- One side wall of a toy robot's gearbox; 60,000 a year.
- Datum: the table under the middle of the wheel axle; x left, y aft, z up. Gears lie inboard of x 21.6.
- Half shaft at y 0, z 62: a tapered journal, 6.5 to 6.7 across at the wall, turns and slides 8.5 outboard. Its spring pushes on the wall with up to 2 N.
- A turning 2 mm pin at y -4.5, z 39.5 ends at x 29. A fixed one at y 3.8, z 48.1 ends at x 27.5.
- A crown gear, 18.4 across, turns on the first pin out to x 26.9. The motor's pinion reaches it from the front at x 28.5, z 39.5.
- The other half meets this one at x 11, on the floors of two recesses 4.7 across and 1 deep, and is screwed to it there, at y 11.3, z 33 and y 13.3, z 56.8. These screws and the floor's are 2.3 mm tapping screws, 8 long.
- The floor is at z 28, with a screw from below at x 25.8, y 11.3. Tub walls stand at y ±16 up to z 47.
- Covers above have sockets for 2.6 mm pegs at x 22.5, y -22.9, -13, -6 and 12, from z 70.5 up.
- Bearing loads: under 10 N in use, some 80 N for seconds if a child holds a wheel.

Everything here is a position, so one moulding should hold all the bearings. I choose ABS, which shrinks little and evenly, with a flat wall 1.8 mm thick. The half shaft runs straight in a 6.9 mm hole: even 80 N is only 80/(6.5 × 1.8) = 7 MPa there.

The crown gear stands outside the wall's plane. A cup bulges out over it, 1.6 mm thick at its end and cut open in front, where the motor's pinion comes in. The turning pin gets a bore that closes to 2.1 mm; the fixed pin's seat closes to 2.02. Both are blind and have wide mouths, so that two pins find their holes when the case is closed.

Two posts reach across to x 11 with pilots for the joining screws. A foot takes the floor screw. Four 2.6 mm pegs stand on the top edge, thicker than the wall that carries them, so the mould parts in the middle of the wall, through the pegs. A side pin forms the foot's hole.

The part in build123d (millimetres):

```python
"""Left gearbox half."""

from math import acos, atan2, cos, degrees, hypot, radians, sin, tan
from build123d import *

ADD = Mode.ADD
CUT = Mode.SUBTRACT
DRAFT, BOSS_DRAFT = 0.6, 1.2
WALL = 1.6
PEG_D = 2.6
PILOT_D = 1.8
PILOT_L = 7.4
BOSS_D = 4.8
DECK_Z = 28
TUB_Y = 18
TUB_WALL = 2
MOTOR_SHAFT_L = 9
MOTOR_Z = 39.5
FIRST_CROWN = (0.5, 32)
STAGE_PINION, STAGE_WHEEL = (0.5, 12), (0.5, 36)
WIDE_PINION, MAIN_GEAR = (0.8, 14), (0.8, 22)


def pitch_r(gear):
    return gear[0] * gear[1] / 2


def polar(r, angle, centre=(0, 0)):
    return centre[0] + r * cos(radians(angle)), centre[1] + r * sin(radians(angle))


def bearing(a, b):
    return degrees(atan2(b[1] - a[1], b[0] - a[0]))


def lean(height):
    """How far a drafted wall leans in over that height."""
    return height * tan(radians(DRAFT))


CROSS = (0, 62)
SHAFT_A = (-4.5, MOTOR_Z)
STAGE_SPAN, MAIN_SPAN = pitch_r(STAGE_PINION) + pitch_r(STAGE_WHEEL), pitch_r(WIDE_PINION) + pitch_r(MAIN_GEAR)
RISE = hypot(CROSS[0] - SHAFT_A[0], CROSS[1] - SHAFT_A[1])
SHAFT_B = polar(STAGE_SPAN, bearing(SHAFT_A, CROSS) - degrees(acos((STAGE_SPAN**2 + RISE**2 - MAIN_SPAN**2) / (2 * STAGE_SPAN * RISE))), SHAFT_A)
ROD_D = 2
BORE_D = 2.1
SHAFT_A_END, SHAFT_B_END = 29, 27.5
CASE_X, CASE_WALL, CASE_TOP, CASE_JOINT, CUP_X = 21.6, 1.8, 70.5, 12, 27.1
CASE_MID = CASE_X + CASE_WALL / 2
CASE_POSTS = [(11.3, 33), (13.3, 56.8)]
CASE_FEET = {1: (25.8, 11.3), -1: (-25.8, 2.5)}
ROOF_PEGS, PLATE_PEG_Y, ARCH_PEG_Y, CASE_PEG_Z = (-6, 12), -13, -22.9, 74.6
SLEEVE_D = 6.9


def at_x(x):
    return Plane.YZ.offset(x)


def at_y(y):
    return Plane.XZ.offset(-y)


def at_z(z):
    return Plane.XY.offset(z)


def drafted(face, way, draft):
    prism = Solid.extrude(face, way)
    if not draft:
        return prism
    along = way.normalized()
    walls = [f for f in prism.faces() if abs(f.normal_at().dot(along)) < 0.5]
    return prism.draft(walls, Plane(face.center(), z_dir=along), draft)


def pad(outline, to, draft=DRAFT, mode=ADD):
    """Extrudes a sketch from its plane to the coordinate `to`, narrowing by the mould's draft."""
    root = outline.workplanes[0]
    axis = Vector(*map(abs, root.z_dir))
    add([drafted(face, axis * (to - root.origin.dot(axis)), draft) for face in outline.sketch.faces()], mode=mode)


def block(x, y, z, pull="z", r=0, draft=DRAFT, mode=ADD):
    """A rib, lug or pocket between two x, y and z. Along the pull, the first is its root and the second its tip."""
    plane, u, v, (root, tip) = {"x": (at_x, y, z, x), "y": (at_y, x, z, y), "z": (at_z, x, y, z)}[pull]
    with BuildSketch(plane(root)) as outline:
        with Locations((sum(u) / 2, sum(v) / 2)):
            Rectangle(abs(u[1] - u[0]), abs(v[1] - v[0]))
        if r:
            fillet(outline.vertices(), r)
    pad(outline, tip, draft, mode)


def peg(root, axis, to, d, draft=DRAFT, lead=0, mode=ADD):
    """A round boss, peg or pocket of diameter d at its root, to the coordinate `to` along an axis; lead chamfers its tip."""
    length = to - root["xyz".index(axis)]
    way = Vector(*(length * (axis == name) for name in "xyz"))
    tip = d / 2 - abs(length) * tan(radians(draft))
    pin = Solid.make_cone(d / 2, tip, abs(length), Plane(root, z_dir=way)) if draft else Solid.make_cylinder(tip, abs(length), Plane(root, z_dir=way))
    add(pin.chamfer(lead, None, pin.edges().sort_by(Axis(root, way))[-1:]) if lead else pin, mode=mode)


def hole(mouth, axis, to, d):
    peg(mouth, axis, to, d, draft=0, mode=CUT)


def boss(root, axis, to, d=BOSS_D, lead=0):
    peg(root, axis, to, d, BOSS_DRAFT, lead)


def funnel(mouth, axis, way, d, size=0.3):
    """The lead-in of a hole that runs from its mouth up (way = 1) or down the axis."""
    peg(mouth, axis, mouth["xyz".index(axis)] + way * (size + 0.1), d + 2 * size, draft=45, mode=CUT)


def deep_pilot(mouth, axis, to):
    peg(mouth, axis, to, PILOT_D + 0.1, mode=CUT)


def dowel(root, axis, to, d=PEG_D):
    """A straight peg for a press fit, with its lead-in."""
    peg(root, axis, to, d, draft=0, lead=0.3)


def about(middle, half):
    return middle - half, middle + half


def rod_seat(mouth, axis, floor, d=ROD_D + 0.02):
    """A drafted blind hole for a steel pin, which closes to d at its floor."""
    wide = d + 2 * lean(abs(floor - mouth))
    peg((mouth, *axis), "x", floor, wide, mode=CUT)
    funnel((mouth, *axis), "x", 1 if floor > mouth else -1, wide, 0.5)


def case_wall(side):
    """A side wall of the gearbox, with the bearing of a half shaft, a foot and four pegs."""
    inner, outer = side * CASE_X, side * (CASE_X + CASE_WALL)
    width = TUB_Y - TUB_WALL - 0.1
    with BuildSketch(at_x(inner)) as outline:
        Polygon((-width, DECK_Z), (width, DECK_Z), (width, 49), (17.6, 52), (17.6, CASE_TOP), (-27.2, CASE_TOP), (-27.2, 58), (-width, 52.5), align=None)
        fillet(outline.vertices().filter_by(lambda v: v.Y > 50), 1.5)
    pad(outline, outer, 0)
    hole((inner, *CROSS), "x", outer, SLEEVE_D)
    x, y = CASE_FEET[side]
    block((outer, x + side * 2.4), about(y, 2.2), (DECK_Z, DECK_Z + 8.4), "x")
    hole((x, y, DECK_Z), "z", DECK_Z + PILOT_L, PILOT_D)
    for y in (*ROOF_PEGS, PLATE_PEG_Y, ARCH_PEG_Y):
        dowel((side * CASE_MID, y, CASE_TOP - 1.5), "z", CASE_PEG_Z)


cup = pitch_r(FIRST_CROWN) + 2
with BuildPart() as half:
    case_wall(1)
    with BuildPart():  # cup over the first crown, open toward the motor pinion
        peg((CASE_X + CASE_WALL, *SHAFT_A), "x", CUP_X + WALL, 2 * cup + 2.8)
        block((CASE_X, CUP_X + 3), (-TUB_Y, -TUB_Y + MOTOR_SHAFT_L + 0.5), (DECK_Z - 2, 56), "x", draft=-DRAFT, mode=CUT)
    peg((CASE_X, *SHAFT_B), "x", CUP_X + WALL, 4.6)
    peg((CASE_X, *SHAFT_A), "x", CUP_X, 2 * cup, BOSS_DRAFT, mode=CUT)
    peg((CUP_X + WALL, *SHAFT_A), "x", SHAFT_A_END + 1.8, BOSS_D)
    rod_seat(CUP_X, SHAFT_A, SHAFT_A_END + 0.7, BORE_D)
    rod_seat(CASE_X, SHAFT_B, SHAFT_B_END + 0.15)
    for post in CASE_POSTS:
        boss((CASE_X, *post), "x", CASE_JOINT - 1, BOSS_D + 0.2, lead=0.3)
        deep_pilot((CASE_JOINT - 1, *post), "x", CASE_X)

result = half.part
```
